- Stands between base plate (z 0) and flange (z 358) at the rear of a robot's column, and carries its electrics. Datum: middle of the foot, x to the right as seen from inside the column, z up, mm.
- Plate and flange: 4.5 mm holes at x ±16, ±48.
- Inside, M3: circuit board (x -53, 41; z 306, 345); valve (-12; 157, 175); cable clamp (-54, -14; 228); three sensors (x 47.6, 55; z 57.5, 80.5, 261.5).
- Inside, M4: cable chain block (-48.2; 149, 159), screwed from outside; earth lug (24; 24).
- Outside, M3: connector panel (-50.5, 0.5; 20, 140), whose connectors reach inwards within 40 x 100 centred on (-25; 80); cover (±46; 268), which lies flat on this face.
- Load: at most 206 N of pull. It conducts earth.
- Clean, dry air; 200 a year.

One plate of 6061, 118 x 9 x 358 mm, takes everything, so the electrics can be fitted on the bench before the column is closed. It is milled, and anodised except on its threads, earth seat and end faces, which carry the earth.

The 9 mm thickness comes from the M4 end threads, which keep 2.5 mm of wall on each side. It also gives the M3 threads three diameters, so all of them go straight through.

A window of 42 x 116 mm passes the connectors. It leaves a strip 13 mm wide on one side, enough for the panel's screws at a pull of 206 N. The chain block's two holes are countersunk on the outer face, so that the cover lies flat.

The tightest place is on the outer face: the chain block's countersinks, 8.96 mm across and 10 mm apart, leave 1.0 mm between them, which widens to 5.5 mm at 2.2 mm down. Next comes the top: the board's thread at x -53 is 1.7 mm from the end thread at x -48.

The model, in CadQuery:

```python
"""Rear upright. Origin: the middle of its foot; the outer face looks to +y.
The levels in the constants count from the base plate's underside, 12 mm below the foot."""

import cadquery as cq

SHEET = 1.5
BASE_T = 12
FLANGE_T = 10
TOP_Z = 380
ROOF_Z = TOP_Z - FLANGE_T
UPRIGHT_H = ROOF_Z - BASE_T
AXIS_X = 18  # the robot arm's upright axis, from the column's middle
POST_T = 9
REAR_W = 118
REAR_HOLES = [(32 * (k - 1.5), 0) for k in range(4)]
REAR_COVER_SCREWS = [(x, 280) for x in (-46, 46)]
STROKE = 200
SLOW_ZONE = 12  # the end sensors are covered from so far inside the stroke up to the stops
DECK_Z = 82
FLAG_X = 34
FLAG_DROP = SLOW_ZONE + 6
PANEL_X = -25
PANEL_Z = 92
PANEL_WINDOW = (42, 116)
PANEL_HOLES = [(x, z) for x in (-25.5, 25.5) for z in (-60, 60)]
BOARD_AT = (-6, 332)
BOARD_HOLES = [(x, y) for x in (-47, 47) for y in (-14, 25)]
EARTH_AT = (24, 36)
VALVE_AT = (-12, 178)
VALVE_HOLES = [(0, -9), (0, 9)]
CABLE_CLAMP_AT = (-34, 240)
CABLE_CLAMP_PITCH = 40
SENSOR_HOLES = [(x, 6.5) for x in (-3.7, 3.7)]
LIFT_SENSOR_X = AXIS_X + FLAG_X - SHEET / 2
LIFT_SENSORS = [(DECK_Z - FLAG_DROP + SLOW_ZONE, -1), (DECK_Z + 4, 1), (DECK_Z - 2 * SHEET + STROKE - SLOW_ZONE, 1)]  # bottom, home, top: the beam's level, and the way that the ear points
CHAIN = (23, 12.5)
CHAIN_R = 35
CHAIN_X = -2
CHAIN_BLOCK, CHAIN_BLOCK_Z, CHAIN_BLOCK_ROWS = (10, 20, 33.5), 166, (-5, 5)
THREAD = {2.5: 0.45, 3: 0.5, 4: 0.7, 5: 0.8, 6: 1, 8: 1.25}
CLEAR = {2.5: 2.9, 3: 3.4, 4: 4.5, 5: 5.5, 6: 6.6}
SINK = 2.24  # ISO 10642: head across, in thread diameters


def shifted(points, dx, dy=0):
    return [(x + dx, y + dy) for x, y in points]


def tapped(places, m, depth):
    """A blind thread, drilled three pitches deeper."""
    return places.cboreHole(m - THREAD[m], m, depth, depth + 3 * THREAD[m])


LIFT_SENSOR_HOLES = [(LIFT_SENSOR_X + x, z + way * y) for z, way in LIFT_SENSORS for x, y in SENSOR_HOLES]
CABLE_CLAMP_HOLES = [(s * CABLE_CLAMP_PITCH / 2, 0) for s in (-1, 1)]
FIXED_END_X = CHAIN_X - CHAIN_R - CHAIN[1] / 2  # the face that the chain's fixed end is screwed to
CHAIN_BLOCK_AT = (FIXED_END_X - CHAIN_BLOCK[0] / 2, CHAIN_BLOCK_Z)
CHAIN_BLOCK_HOLES = [(0, y) for y in CHAIN_BLOCK_ROWS]

REAR_THREADS = shifted(PANEL_HOLES, PANEL_X, PANEL_Z) + REAR_COVER_SCREWS + shifted(BOARD_HOLES, *BOARD_AT) + shifted(VALVE_HOLES, *VALVE_AT) + shifted(CABLE_CLAMP_HOLES, *CABLE_CLAMP_AT) + LIFT_SENSOR_HOLES

# Both planes have their origin at the base plate's underside
front = cq.Workplane("XZ", origin=(0, -POST_T / 2, -BASE_T))
back = cq.Workplane("ZX", origin=(0, POST_T / 2, -BASE_T))  # takes (z, x)

upright = cq.Workplane("XY").box(REAR_W, POST_T, UPRIGHT_H, centered=(True, True, False))
for end in ("<Z", ">Z"):
    upright = tapped(upright.faces(end).workplane(origin=(0, 0, 0)).pushPoints(REAR_HOLES), 4, 12)

window = (
    cq.Workplane("XZ", origin=(PANEL_X, 0, PANEL_Z - BASE_T))
    .box(*PANEL_WINDOW, 2 * POST_T)
    .edges("|Y")
    .fillet(6.5)
)

upright = (
    upright.cut(window)
    .copyWorkplane(front)
    .pushPoints(REAR_THREADS)
    .hole(3)
    .copyWorkplane(front)
    .pushPoints([EARTH_AT])
    .hole(4)
    .copyWorkplane(back)
    .pushPoints([(z, x) for x, z in shifted(CHAIN_BLOCK_HOLES, *CHAIN_BLOCK_AT)])
    .cskHole(CLEAR[4], SINK * 4, 90)
)

result = upright
```
